- Carries a robot arm's turning joint on top of the hull.
- Datum: the turning axis and the base's underside; x runs to the rear.
- Roller ring: 76 mm outside, z = 0 to 8. A 4.76 mm floor plate below clamps its outer race with four M4 screws on a 92 circle.
- Ring gear: 102 over the teeth, z = 11 to 18.5. The turntable's underside is at z = 18.5.
- Pinion: 20 over the teeth, at x = 59. Its 12 x 21 x 5 bearing lies at z = 4.5 to 9.5.
- Hull screws, M5: x = 90, y = 15 each side, from above; x = -62, y = 15 each side, from below.
- Track lugs move 43 mm and more from the centreline. They reach z = 3 at x = 40 and z = 13 at x = 64.
- Loads: 70 N m of tilt and 25 N m of turning, at peak.
- Two a year.

Ring, gear and pinion have to keep their centres, so one block of 6061 holds both the roller ring, on which the gear turns, and the pinion's bearing. It is milled, 18 mm high, and ends 0.5 mm under the turntable.

The roller ring's seat is bored from below, up to a 2 mm lip. Round the race I take 0.2 mm off the underside, so the floor's screws press on the race alone and clamp it. From above, a 105 mm pocket clears the gear by 1.5 mm all round, and a 34 mm pocket takes the pinion. The pinion's bearing sits in the same block, so the 500 N at the teeth (25 N m / 0.05 m) don't spread the gears.

Beyond 41 mm from the centreline the underside is cut away, 8 mm high and 14 mm behind x = 40, which lets the lugs pass. With the arm turned sideways, the hull screws stand only 30 mm apart, so the tilt puts up to 1.2 kN on each, which an M5 carries easily.

CAD program (CadQuery, mm):

```python
"""Arm base."""

import math
import cadquery as cq

PITCH = {2.5: 0.45, 3: 0.5, 4: 0.7, 5: 0.8}  # ISO metric coarse
CLEAR = {2.5: 2.9, 3: 3.4, 4: 4.5, 5: 5.5}  # ISO 273 medium
BEARINGS = {6004: (20, 42, 12, 27), 6804: (20, 32, 7, 23.8), 6903: (17, 30, 7, 21.2), 6001: (12, 28, 8, 17.1),
            6904: (20, 37, 9, 25), 6801: (12, 21, 5, 14.9), 688: (8, 16, 5, 10.6), 7001: (12, 28, 8, 17.1)}  # ISO 15: bore, outside, width; inner ring's outside
TIGHT = 0.015
LEAD_IN = 0.5
FRAME_W = 41
MOTOR_PCD = 26
BASE_R = 64
BASE_NOSE = -74
BASE_TAIL = 100
BASE_H = 18
SLEW = (60, 76, 8)  # crossed roller ring
SLEW_NIP, SLEW_NIP_SPAN = 0.2, (-52, 46)  # round the outer race the base stands back, so that the floor's four screws bear on the race alone
BASE_STEP = (40, 14)  # behind this x the track lugs rise, so the underside is cut away to this height
SLEW_LIP = 2
RING_TEETH = 100
PINION_TEETH = 18
PINION_X = (RING_TEETH + PINION_TEETH) / 2
FLOOR_PCD = 92
BASE_FRONT_SCREWS, BASE_REAR_SCREWS = [(-62, -15), (-62, 15)], [(90, -15), (90, 15)]


def polar(r, degrees, about=(0, 0)):
    return about[0] + r * math.cos(math.radians(degrees)), about[1] + r * math.sin(math.radians(degrees))


def tangents(circles):
    """For circles (x, y, r), listed anticlockwise: the angles at which a taut band meets and leaves each."""
    leave = [math.degrees(math.atan2(b[1] - a[1], b[0] - a[0]) - math.acos((a[2] - b[2]) / math.dist(a[:2], b[:2])))
             for a, b in zip(circles, [*circles[1:], circles[0]])]
    return [(meet, meet + (off - meet) % 360) for meet, off in zip([leave[-1], *leave[:-1]], leave)]


def hull(*circles):
    """The closed outline of a band round the circles."""
    band = cq.Workplane("XY")
    for k, ((x, y, r), (meet, off)) in enumerate(zip(circles, tangents(circles))):
        start = polar(r, meet, (x, y))
        band = band.lineTo(*start) if k else band.moveTo(*start)
        band = band.threePointArc(polar(r, (meet + off) / 2, (x, y)), polar(r, off, (x, y)))
    return band.close()


def seat(x, z, d, depth):
    """The cutter for a seat that opens downward at z, with its lead-in."""
    r = d / 2
    return (
        cq.Workplane("XZ", origin=(x, 0, z))
        .polyline([(0, 0), (r + LEAD_IN, 0), (r, LEAD_IN), (r, depth), (0, depth)])
        .close()
        .revolve(360, (0, 0, 0), (0, 1, 0))
    )


def oblong(x0, y0, x1, y1, r, height):
    """A block on the XY plane with its upright edges rounded."""
    return (
        cq.Workplane("XY")
        .center((x0 + x1) / 2, (y0 + y1) / 2)
        .rect(abs(x1 - x0), abs(y1 - y0))
        .extrude(height)
        .edges("|Z")
        .fillet(r)
    )


def over_tracks(body, height, start=BASE_NOSE):
    """Cuts the underside away beyond FRAME_W on each side, to clear the track lugs."""
    for s in (-1, 1):
        body = body.cut(oblong(start, s * FRAME_W, BASE_TAIL, s * 2 * BASE_R, 4, height))
    return body


floor = SLEW[2] + SLEW_LIP

base = hull(
    (BASE_TAIL - 6, -20, 6), (BASE_TAIL - 6, 20, 6), (0, 0, BASE_R),
    (BASE_NOSE + 8, 18, 8), (BASE_NOSE + 8, -18, 8), (0, 0, BASE_R),
).extrude(BASE_H)
base = over_tracks(base, SLEW[2])
base = over_tracks(base, BASE_STEP[1], BASE_STEP[0])
base = base.cut(oblong(SLEW_NIP_SPAN[0], -BASE_R, SLEW_NIP_SPAN[1], BASE_R, 1, SLEW_NIP))

# Ring gear and pinion pockets, and the opening through the floor
base = (
    base.copyWorkplane(cq.Workplane("XY", origin=(0, 0, BASE_H)))
    .pushPoints([(0, 0)]).circle((RING_TEETH + 5) / 2).cutBlind(floor - BASE_H)
    .pushPoints([(PINION_X, 0)]).circle((MOTOR_PCD + 8) / 2).cutBlind(floor - BASE_H)
    .pushPoints([(0, 0)]).hole(SLEW[1] - 5)
)

# Seats of the slew ring and the pinion's bearing
base = base.cut(seat(0, SLEW_NIP, SLEW[1] - TIGHT, SLEW[2] - SLEW_NIP))
base = base.cut(seat(PINION_X, 0, BEARINGS[6801][1] - TIGHT, floor))

# Screw holes
base = (
    base.copyWorkplane(cq.Workplane("XY", origin=(0, 0, BASE_H)))
    .pushPoints([polar(FLOOR_PCD / 2, 45 + 90 * k) for k in range(4)]).hole(4)
    .pushPoints(BASE_REAR_SCREWS).hole(CLEAR[5])
)

# Blind threads from below, with the tapping drill's run-on
base = (
    base.copyWorkplane(cq.Workplane("XY"))
    .pushPoints(BASE_FRONT_SCREWS).circle(5 / 2).cutBlind(13)
    .pushPoints(BASE_FRONT_SCREWS).circle((5 - PITCH[5]) / 2).cutBlind(13 + 2 * PITCH[5])
)

result = base
```
